- Covers a hand opening in a robot's cast housing, behind which a cable clamp is screwed down. It is opened only for service.
- The opening is 54 by 25 mm. Round it lies a machined recess of 60.6 by 49.6 mm, 2.5 mm deep, with 7 mm corners. On the turret, one of the two housings that have it, the cast face falls away by 1° to each side of the middle, so there the recess is 2.5 mm deep in the middle and 2 mm at its short ends.
- Four M4 threads in the recess, 44 by 37 mm apart, on the opening's centre.
- A foam gasket goes under it and is 1 mm thick when squeezed.
- The outside should be level with the casting, apart from low screw heads.
- Coolant mist and dust; no load.
- Two per robot, so 600 a year.

With 2.5 mm of recess and 1 mm of gasket, 1.5 mm is left for the cover. Sheet of 1.52 mm ends level with the casting to within a few hundredths where the cast face is flat. On the turret it is level only in the middle: a flat plate can't follow the draft, and its short ends stand 0.5 mm proud (30 mm x tan 1°). That misses the level outside by so much, though not the seal, which lies on the recess's flat floor. The plate's upper edge must be deburred before painting, since a hand can meet it there. To bring the plate level, the turret's face must be milled flat round the recess, 0.5 mm below its middle, and the recess cut 2.5 mm deep from that flat; the plate stays as it is. I use 5052 aluminium, which takes the same paint as the casting, and laser-cut it, since a blanking tool wouldn't pay for a plain plate.

The plate is 60 by 49 mm with 7 mm corners, so it has 0.3 mm of play all round in the recess and drops in by hand. The four 4.5 mm holes lie beside the long edges of the opening, where there is a 12 mm band for gasket and heads. The pattern is symmetrical, so it can't be fitted the wrong way round.

CAD program (CadQuery, mm):

```python
"""Hatch."""

import cadquery as cq

CLEAR = {3: 3.4, 4: 4.5, 5: 5.5, 6: 6.6, 8: 9}
COVER_SHEET = 1.52
HATCH = (60, 49)
HATCH_SCREWS = (44, 37)
HATCH_R = 7

result = (
    cq.Workplane("XY")
    .box(*HATCH, COVER_SHEET, centered=(True, True, False))
    .edges("|Z")
    .fillet(HATCH_R)
    .faces(">Z")
    .workplane(origin=(0, 0, COVER_SHEET))
    .rarray(*HATCH_SCREWS, 2, 2)
    .hole(CLEAR[4])
)
```
